A gas flow controller sends a small sample of its flow through a heated capillary. A stack of these discs makes the pressure drop that drives the sample, and that drop must be proportional to flow.

The stack fills 9.6 mm of a 12.0 mm bore. It rests on a shoulder with a 10.2 mm opening, and a ring 10.2 mm inside and 11.8 mm outside clamps it from the other end. Full flow is 5 SLPM of air at 1.5 bar absolute, about 60 cm³/s as it passes. The capillary has a 0.6 mm bore and is 45 mm long; it should carry 7 to 10 sccm. Discs come out for ultrasonic cleaning and may go back turned. With 32 in each instrument, we need 96,000 a year.

Thirty-two discs in 9.6 mm makes each 0.3 mm thick. At 96,000 a year they are stamped from 316L foil, which stands the gas and the cleaning.

A proportional drop needs narrow channels and slow flow. Each disc has five rings of slots, 0.4 mm wide, at radii from 1.2 to 4.8 mm. That gives about 82 mm of flow width. Friction is then about 24 Pa, the Reynolds number about 140, and the capillary's share about one part in 640, or 8 sccm.

The slots are concentric, so they stay connected through the stack however a disc is turned. Three 0.5 mm bridges per ring hold the disc together. Webs between rings are also 0.5 mm, wider than the foil is thick, which the punch needs.

The flow figures above hold with the bridges in line. If every other disc is turned by 60°, twice as many bridges stand in the gas's way: the flow width falls to about 70 mm, friction rises to about 28 Pa and the capillary carries about 9 sccm. That is still in its range, but the instrument would read about a sixth too high. So load the discs on a three-bladed fork that keeps the bridges in line, and recalibrate after each cleaning.

The outer slots end at 10.0 mm diameter, inside the clamped rim. The 11.9 mm outside drops freely into the bore.

CAD program (CadQuery, mm):

```python
"""Laminar disc. Concentric channels stay open through the stack however the discs are turned."""

from math import cos, radians, sin
import cadquery as cq

DISC_D = 11.9
DISC_T = 0.3
CHANNEL_W, CHANNEL_RADII, BRIDGE, SECTORS = 0.4, (1.2, 2.1, 3, 3.9, 4.8), 0.5, 3


def channel_arc(radius):
    """Degrees between the end centres of one laminar channel."""
    return 360 / SECTORS - (BRIDGE + CHANNEL_W) / radians(radius)


def channel(radius):
    """One round-ended laminar channel, centred on +X."""
    a = radians(channel_arc(radius) / 2)
    w = CHANNEL_W / 2
    inner, outer = radius - w, radius + w
    tip_x = radius * cos(a) - w * sin(a)
    tip_y = radius * sin(a) + w * cos(a)
    return (
        cq.Workplane("XY")
        .moveTo(inner * cos(a), -inner * sin(a))
        .threePointArc((inner, 0), (inner * cos(a), inner * sin(a)))
        .threePointArc((tip_x, tip_y), (outer * cos(a), outer * sin(a)))
        .threePointArc((outer, 0), (outer * cos(a), -outer * sin(a)))
        .threePointArc((tip_x, -tip_y), (inner * cos(a), -inner * sin(a)))
        .close()
        .extrude(DISC_T)
    )


result = cq.Workplane("XY").circle(DISC_D / 2).extrude(DISC_T)
for radius in CHANNEL_RADII:
    slot = channel(radius)
    for i in range(SECTORS):
        result = result.cut(slot.rotate((0, 0, 0), (0, 0, 1), i * 360 / SECTORS))
```
